One part, two jobs. A 1/2 in NPT tee in a drain line has an open port facing straight down. Close it against water at 17.2 bar, tested at 25.8, and hang a drip funnel's support from the same place.

The support is a vertical steel rod of 10 mm diameter that comes up from below. Its top end must stop 4 mm below the tee's face. The funnel, with water, weighs about 15 N and hangs 102 mm to one side, so the rod brings 1.5 Nm of bending. The fitter must be able to turn the rod to line up the funnel, then lock it with a hand tool. Room below the tee's face is 45 mm before the rod begins to bend. Damp plant room; 1,200 a year.

A pipe plug with a blind socket under it covers both jobs. It is turned in one piece from brass hexagon bar, which cuts freely and doesn't rust in the wet line.

The upper end is a 1/2 NPT male thread. It is solid down to 4 mm below the tee's face, so no water reaches the rod, and the bore's floor is the rod's stop.

The bore is 10.1 mm for the 10 mm rod and 36 mm deep. That length takes the 1.5 Nm as a couple between its two ends, and the locking screw isn't needed for it.

The hexagon is 27 mm across flats and 10 mm high. An M5 set screw enters through one flat, 9 mm below the face. There the wall is 8.4 mm thick, enough to sink an 8 mm screw. Below the hexagon the socket is turned down to 16 mm.

The model, in FreeCAD:

```python
"""Funnel connector, drawn upside down: z = 0 is the tee's face, and z points down from there."""

import math

import FreeCAD as App
import Part
from FreeCAD import Vector

ROD_D = 10
SET_SCREW_AT = 9

START, SHOULDER, HEX_TOP, TOP = -12, 4, 14, 40
THREAD_D, LEAD = 21.3, 1
SOCKET_D = 16
FLATS = 27

corners = FLATS / math.cos(math.pi / 6)
c = (corners - FLATS) / 2  # chamfer on the corners of the hexagon

# The outside as a half section (r, z), with its chamfers
outline = [
    (0, START),
    (THREAD_D / 2 - LEAD, START),
    (THREAD_D / 2, START + LEAD),
    (THREAD_D / 2, SHOULDER),
    (FLATS / 2, SHOULDER),
    (corners / 2, SHOULDER + c),
    (corners / 2, HEX_TOP - c),
    (FLATS / 2, HEX_TOP),
    (SOCKET_D / 2, HEX_TOP),
    (SOCKET_D / 2, TOP),
    (0, TOP),
]

hexagon_points = [
    Vector(corners / 2 * math.cos(i * math.pi / 3), corners / 2 * math.sin(i * math.pi / 3), START)
    for i in range(6)
]
hexagon = Part.Face(Part.makePolygon(hexagon_points + hexagon_points[:1])).extrude(Vector(0, 0, TOP - START))
bore = Part.makeCylinder((ROD_D + 0.1) / 2, TOP - SHOULDER, Vector(0, 0, SHOULDER))
set_screw = Part.makeCylinder(5 / 2, 20, Vector(0, 0, SET_SCREW_AT), Vector(0, 1, 0))

section = Part.Face(Part.makePolygon([Vector(r, 0, z) for r, z in outline + outline[:1]]))
connector = (
    section.revolve(Vector(0, 0, 0), Vector(0, 0, 1), 360)
    .common(hexagon)
    .cut(bore)
    .cut(set_screw)
)

result = connector
Part.show(result)
```
